In a toy that reads picture cards, this part receives the card under the crown and holds it in front of the reader. Measure heights from the card's lower edge when it is seated.

The card is 50 mm wide and 0.5 mm thick, with corners rounded to 3 mm, and its back has eight code fields 5.6 mm apart, centred at 4.6 mm. Behind it comes a board with eight reflective infrared sensors at the same places. The board's face lies 3.6 mm behind the card slot's middle, and its two screws (2.2 mm thread) are 21 mm either side of centre, at -4.4 mm. The part hangs from two bosses with the same screws, 30.8 mm either side, whose faces are at 4.6 mm. Above 13 mm the crown begins, with its own slot of 50.8 x 1.6 mm. Sensors must not see their neighbours' fields or daylight. Yearly number: 100,000.

The sensors need a dark, accurate channel, so I mould it in black ABS.

The slot is 50.4 x 1.1 mm at its floor, and 50.56 mm long 3 mm up, where the card's straight sides begin. That places the code sideways to 0.28 mm. It widens upward by 1.5° a side and ends in a chamfer, about 52 mm long at the top. That is longer than the crown's throat, so the card can't catch on the chute's edge. The taper also frees the blade that forms the slot.

Behind the slot are eight windows of 4.4 x 6.4 mm. At a pitch of 5.6 mm, 1.2 mm webs remain between them and screen each sensor from the next. The frame around them runs back to 3.6 mm and is also the board's seat.

Two legs below the floor carry the board's screw holes. Two ears, 2 mm thick, take the screws into the crown's bosses.

The part in FreeCAD (millimetres):

```python
"""Card chute. The seated card's lower edge is at z = 89.4, the slot's middle at y = 0, and the board lies toward +y."""

import math
import FreeCAD as App
import Part
from FreeCAD import Vector

DRAFT, LONG_DRAFT = 1, 0.6
BOARD_SCREW = (2.2, 6.5, 4.2, 1.83, 1.7, 2.4)
PILOT, CLEAR = 4, 5
SMALL_BOSS_D = 4.6
CARD_W = 50
CARD_H = 86
CARD_TOP = 175.4
CARD_Z = CARD_TOP - CARD_H
CHUTE_TOP, CHUTE_WALL, CHUTE_SLOT = 102, 1.4, 1.1
CHUTE_EAR_X, CHUTE_EAR_Z, CHUTE_EAR_T = 30.8, 92, 2
SENSORS, SENSOR_PITCH, SENSOR_Z, SENSOR_WINDOW = 8, 5.6, 94, (4.4, 6.4)
READER_GAP, READER_SCREW_X, READER_SCREW_Z = 3.6, 21, 85


def slope(angle):
    return math.tan(math.radians(angle))


def rectangle(length, width, z):
    """A rectangular wire centred on the z axis."""
    x, y = length / 2, width / 2
    return Part.makePolygon([Vector(-x, -y, z), Vector(x, -y, z), Vector(x, y, z), Vector(-x, y, z), Vector(-x, -y, z)])


def rib(length, width, root, tip, draft=LONG_DRAFT):
    """A drafted block on the z axis, length x width at its tip and larger at its root."""
    more = 2 * abs(tip - root) * slope(draft)
    return Part.makeLoft([rectangle(length + more, width + more, root), rectangle(length, width, tip)], True, True)


def sensor_places():
    return [(k - (SENSORS - 1) / 2) * SENSOR_PITCH for k in range(SENSORS)]


def chute_openings():
    """The sensors' windows and the reader's pilot holes."""
    w, h = SENSOR_WINDOW
    openings = [Part.makeBox(w, 2 * READER_GAP, h, Vector(x - w / 2, 0, SENSOR_Z - h / 2)) for x in sensor_places()]
    for s in (1, -1):
        start = Vector(s * READER_SCREW_X, -2.5, READER_SCREW_Z)
        openings.append(Part.makeCylinder(BOARD_SCREW[PILOT] / 2, 2 * READER_GAP + 2.5, start, Vector(0, 1, 0)))
    return openings


def make_card_chute():
    length, width, parting = CARD_W + 1 + 2 * CHUTE_WALL, CHUTE_SLOT + 2 * CHUTE_WALL, CHUTE_EAR_Z + CHUTE_EAR_T / 2
    rise, fall = CHUTE_TOP - parting, parting - CARD_Z + CHUTE_WALL

    # Body, drafted both ways from the parting plane
    upper, lower = 2 * rise * slope(LONG_DRAFT), 2 * fall * slope(DRAFT)
    body = rib(length + 0.6 - upper, width + 0.8 - upper, parting, CHUTE_TOP)
    added = [rib(length + 0.6 - lower, width + 0.8 - lower, parting, parting - fall, DRAFT)]

    # Sensor pad
    pad_l, pad_h = SENSORS * SENSOR_PITCH + 1.4, SENSOR_WINDOW[1] + 2.6
    added.append(Part.makeBox(pad_l, READER_GAP - 1.2, pad_h, Vector(-pad_l / 2, 1.2, SENSOR_Z - pad_h / 2)))

    # Ears, reader ribs and bosses
    for s in (1, -1):
        ear = Part.makeBox(8, 6, CHUTE_EAR_T, Vector(s * (CHUTE_EAR_X - 1) - 4, -3, CHUTE_EAR_Z))
        added.append(ear.makeFillet(2, [e for e in ear.Edges if e.BoundBox.ZLength > 1]))
        reader_rib = rib(5, width, CARD_Z - 0.5, READER_SCREW_Z - 2.6, DRAFT)
        added.append(reader_rib.translated(Vector(s * READER_SCREW_X, 0, 0)))
        added.append(Part.makeCylinder(SMALL_BOSS_D / 2, READER_GAP - 1.2, Vector(s * READER_SCREW_X, 1.2, READER_SCREW_Z), Vector(0, 1, 0)))
    body = body.multiFuse(added).removeSplitter()

    # Card slot, with a chamfered mouth
    body = body.cut(rib(CARD_W + 0.4, CHUTE_SLOT, CHUTE_TOP, CARD_Z, 1.5))
    mouth = []
    for e in body.Edges:
        c = e.CenterOfMass
        if c.z > CHUTE_TOP - 0.01 and abs(c.x) < CARD_W / 2 + 1 and abs(c.y) < CHUTE_SLOT:
            mouth.append(e)
    body = body.makeChamfer(0.5, mouth)

    holes = chute_openings()
    for s in (1, -1):
        holes.append(Part.makeCylinder(BOARD_SCREW[CLEAR] / 2, CHUTE_EAR_T + 2, Vector(s * CHUTE_EAR_X, 0, CHUTE_EAR_Z - 1)))
    return body.cut(holes)


result = make_card_chute()
Part.show(result)
```
